Inside a robot's elbow a torch cable runs along the forearm's axis, while a 12 mm motor harness winds and unwinds round it through ±150°. Keep the two apart with a part that turns with the forearm.

Distances count backwards from the rear end of the forearm's hollow shaft. The shaft's end face is 64 mm across, its bore 54 mm and 15 mm deep. The torch cable needs 50 mm clear. The harness's innermost turn lies at 38 mm radius, centred 42 mm back. There it is tied to a flat plate, 14 mm wide, from 14 to 53 mm back, held by two M4×6 screws at 19.5 and 28.5 mm through its 2 mm. New ties, up to 7 mm wide, must go in under the plate from the rear. A fixed 2 mm cover stands 63 to 65 mm back, with a 58 mm hole to pass; it is unscrewed and taken off before ties are renewed. Yearly need: 2,000.

The load is only the pull of a cable, so this is a light tube in 6061-T6, turned from tube stock. Its bore is 50 mm throughout. The front 14 mm is 54.08 mm across and is pressed into the shaft until the 62 mm shoulder meets the shaft's face; that needs no screws.

At 62 mm across, the tube stays 1 mm inside the harness's innermost turn. The last 12 mm step down to 56 mm, to clear the cover's hole by 1 mm all round, and the tube ends 71 mm back, beyond the cover.

The plate sits on a milled flat. A channel 8 mm wide and 1.9 mm deep runs under it and out at the step, so a tie can be pushed in from behind once the cover is off. The wall under the flat is 5 mm, and the screws use 4 mm of it, so their tips stay out of the torch cable's way.

The model, in build123d:

```python
"""Guide tube. The shaft's end face lies at z = 135, and back is toward -z."""

import math
from typing import NamedTuple
from build123d import *

LEAD_IN = 0.5
PITCH = {3: 0.5, 4: 0.7, 5: 0.8, 6: 1.0, 8: 1.25, 10: 1.5, 16: 2.0}
CLEARANCE = {3: 3.4, 4: 4.5, 5: 5.5, 6: 6.6, 8: 9, 10: 11, 16: 18}
COUNTERBORE = {3: 6.5, 4: 8, 5: 10, 6: 11, 8: 15, 10: 18, 16: 30}
KEY = 3
KEY_WAY = 1.4


def facing(way, x=0.0, y=0.0, z=0.0):
    """A place whose own z points along +x, -x, +y, -y, +z or -z."""
    along = Vector(*[float(way[0] + "1") * (way[1] == k) for k in "xyz"])
    return Plane((x, y, z), x_dir=(0, 1, 0) if way[1] == "x" else (1, 0, 0), z_dir=along).location


def up(z):
    return Pos(0, 0, z)


def corners(*points):
    """The circles (u, v, r) in the corners of an anticlockwise polygon of (u, v, radius); r is negative in a hollow corner."""
    circles = []
    for before, (u, v, r), after in zip(points[-1:] + points[:-1], points, points[1:] + points[:1]):
        here = Vector(u, v)
        a, b = (Vector(before[:2]) - here).normalized(), (Vector(after[:2]) - here).normalized()
        centre = here + (a + b) * (r / abs(a.cross(b).Z))
        circles.append((centre.X, centre.Y, math.copysign(r, b.cross(a).Z)))
    return circles


def oblong(u0, u1, v0, v1, r=0.0):
    return corners((u0, v0, r), (u1, v0, r), (u1, v1, r), (u0, v1, r))


def contour(circles, inset=0.0):
    """The outline of arcs and tangents that runs anticlockwise round circles (u, v, r)."""
    rounds = [(Vector(u, v), r - inset) for u, v, r in circles]
    if len(rounds) == 1:
        return Wire.make_circle(rounds[0][1], Plane(rounds[0][0]))
    pairs = list(zip(rounds, rounds[1:] + rounds[:1]))
    ways = [math.atan2((b - a).Y, (b - a).X) + math.asin((ra - rb) / (b - a).length) for (a, ra), (b, rb) in pairs]
    edges = []
    for ((a, ra), (b, rb)), come, go in zip(pairs, ways[-1:] + ways[:-1], ways):
        sweep = (go - come) % math.tau if ra > 0 else -((come - go) % math.tau)
        first, middle, last = (Vector(math.sin(t), -math.cos(t)) for t in (come, come + sweep / 2, go))
        if abs(ra) > 1e-6:
            edges.append(Edge.make_three_point_arc(a + first * ra, a + middle * ra, a + last * ra))
        edges.append(Edge.make_line(a + last * ra, b + last * rb))
    return Wire(edges)


def level(axis, at):
    """The sketch plane across an axis: (y, z) across x, (x, z) across y, (x, y) across z."""
    return {"x": Plane.YZ.offset(at), "y": Plane.XZ.offset(-at), "z": Plane.XY.offset(at)}[axis]


def pad(axis, circles, start, end, edge=(0, 0), draft=0.0, inset=0.0):
    """An outline drawn along an axis, narrowing by draft toward its end; edge: the radii at its start and end."""
    first = level(axis, start) * contour(circles, inset)
    if draft:
        solid = Solid.make_loft([first, level(axis, end) * contour(circles, inset + draft * abs(end - start))], ruled=True)
    else:
        solid = Solid.extrude(Face(first), level(axis, end).origin - level(axis, start).origin)
    for at, radius in zip((start, end), edge):
        if radius:
            rim = [e for e in solid.edges() if all(abs(tuple(e @ t)["xyz".index(axis)] - at) < 1e-4 for t in (0, 0.5, 1))]
            solid = solid.fillet(radius, rim)
    return solid


class Turned(NamedTuple):
    """A piece of revolution from z = start: its steps outside and inside, each (diameter, z at which it ends)."""
    start: float
    outside: list
    inside: list = []
    chamfer: float = LEAD_IN
    taper: tuple = ()  # in place of the outside's first chamfer: how much smaller it starts across, and its length

    @property
    def end(self):
        return self.outside[-1][1]

    def side(self, inner):
        """The points (r, z) along the outside or the bore, with each proud corner chamfered."""
        steps, sign = (self.inside, -1) if inner else (self.outside, 1)
        if not steps:
            return [(0, self.start), (0, self.end)]
        other = self.outside if inner else self.inside or [(0, 0)]
        radii = [other[0][0] / 2, *(d / 2 for d, _ in steps), other[-1][0] / 2]
        stations, points = [self.start, *(z for _, z in steps)], []
        for before, r, after, z0, z1 in zip(radii, radii[1:], radii[2:], stations, stations[1:]):
            c0, c1 = (min(self.chamfer, (z1 - z0) / 4, max(sign * (r - beside), 0) / 3) * (r >= 4 or not inner) for beside in (before, after))
            points += [(r - sign * c0, z0), (r, z0 + c0)] if c0 else [(r, z0)]
            points += [(r, z1 - c1), (r - sign * c1, z1)] if c1 else [(r, z1)]
        if self.taper and not inner:
            points[:2] = [(radii[1] - self.taper[0] / 2, self.start), (radii[1], self.start + self.taper[1])]
        return points

    def section(self):
        return Face(Wire.make_polygon([(r, 0, z) for r, z in self.side(False) + self.side(True)[::-1]]))


def tube(bore, outside, start, end, chamfer=0.0):
    return Turned(start, [(outside, end)], [(bore, end)] if bore else [], chamfer)


class Cut(NamedTuple):
    """A machined feature, sunk from the plane of place along its -z, at each of spots."""
    kind: str  # drill, tap, ream, sink (flat-bottomed), pocket (round), seat (a round fit), groove (a ring), slot, face
    place: Location
    d: float
    depth: float
    spots: list = [(0, 0)]
    above: float = 0.0  # metal that stands over that plane
    cored: float = 0.0  # the diameter that is open before
    length: float = 0.0  # of a slot (between centres) or a face, along x; the width of a groove
    through: bool = False

    @property
    def drilled(self):
        """How deep the drill goes before a tap or reamer."""
        return self.depth + (0 if self.through else 2.5 * PITCH[self.d] if self.kind == "tap" else 1 if self.kind == "ream" else 0)

    @property
    def drill(self):
        return self.d - (PITCH[self.d] if self.kind == "tap" else 0.2 if self.kind == "ream" else 0)

    def solids(self):
        r, top = self.d / 2, self.above
        if self.kind == "face":
            shape = pad("z", oblong(-self.length / 2, self.length / 2, -r, r), -self.depth, top)
        elif self.kind == "slot":
            shape = pad("z", [(-self.length / 2, 0, r), (self.length / 2, 0, r)], -self.depth, top)
        elif self.kind == "groove":
            shape = Solid.revolve(tube(self.d - self.length, self.d + self.length, -self.depth, top).section(), 360, Axis.Z)
        else:
            wall = [(r + 3 * LEAD_IN, top), (r + 3 * LEAD_IN, 0), (r + LEAD_IN, 0), (r, -LEAD_IN)][0 if top else 2:] if self.kind == "seat" else [(r, top)]
            wall.append((r, -self.depth))
            if self.drilled > self.depth:
                r = self.drill / 2
                wall += [(r, -self.depth), (r, -self.drilled)]
            point = r * math.tan(math.radians(20)) * (self.kind in ("drill", "tap", "ream") and not self.through)
            shape = Solid.revolve(Face(Wire.make_polygon([(x, 0, z) for x, z in [(0, top), *wall, (0, -self.drilled - point)]])), 360, Axis.Z)
        return [shape.moved(self.place * Pos(*spot)) for spot in self.spots]


def chips(cuts):
    """All that the cuts take away."""
    return [solid for cut in cuts for solid in cut.solids()]


class Screws(NamedTuple):
    """A pattern of screws; grip is the length from under the head to where the thread begins."""
    size: int
    length: int
    grip: float
    spots: list = [(0, 0)]
    standard: str = "ISO4762"

    @property
    def flipped(self):
        """The pattern as seen from its other side."""
        return self._replace(spots=[(u, -v) for u, v in self.spots])

    def holes(self, seat, depth=None, sunk=0.0, above=0.0):
        """Clearance holes under the heads' seat, counterbored where that lies sunk in the piece."""
        hole = Cut("drill", seat, CLEARANCE[self.size], depth or self.grip, self.spots, above, through=True)
        return [Cut("sink", seat * up(sunk), COUNTERBORE[self.size], sunk, self.spots), hole] if sunk else [hole]

    def taps(self, mouth, through=0.0, above=0.0):
        return [Cut("tap", mouth, self.size, through or self.length - self.grip + 2 * PITCH[self.size], self.spots, above, through=bool(through))]


def keyway(bore, start, end, width=KEY, depth=KEY_WAY):
    return pad("z", oblong(0, bore / 2 + depth, -width / 2, width / 2), start, end)


PASSAGE = 50  # for the torch cable, through roll and twist axis
GUIDE_TUBE = Turned(64, [(56, 76), (62, 135), (54.08, 149)], [(PASSAGE, 149)])
TIE_ANCHOR_AT = facing("+x", 30, 0, 93) * Rot(0, 0, 90)
TIE_ANCHOR_SCREWS = Screws(4, 6, 2, [(13.5, 0), (22.5, 0)], "ISO7380")
GUIDE_TUBE_CUTS = [Cut("slot", TIE_ANCHOR_AT, 18, 0, [(8, 0)], 1.2, length=34), Cut("slot", TIE_ANCHOR_AT, 8, 1.9, [(-7, 0)], length=24), *TIE_ANCHOR_SCREWS.taps(TIE_ANCHOR_AT, 5.2)]
shape = GUIDE_TUBE
cuts = GUIDE_TUBE_CUTS
teeth = None
broached = None

with BuildPart() as piece:
    revolve(shape.section(), Axis.Z)
    if cuts:
        add(chips(cuts), mode=Mode.SUBTRACT)
    if broached:
        add(keyway(*broached), mode=Mode.SUBTRACT)
    if teeth:
        add(teeth.gaps(), mode=Mode.SUBTRACT)

result = piece.part
```
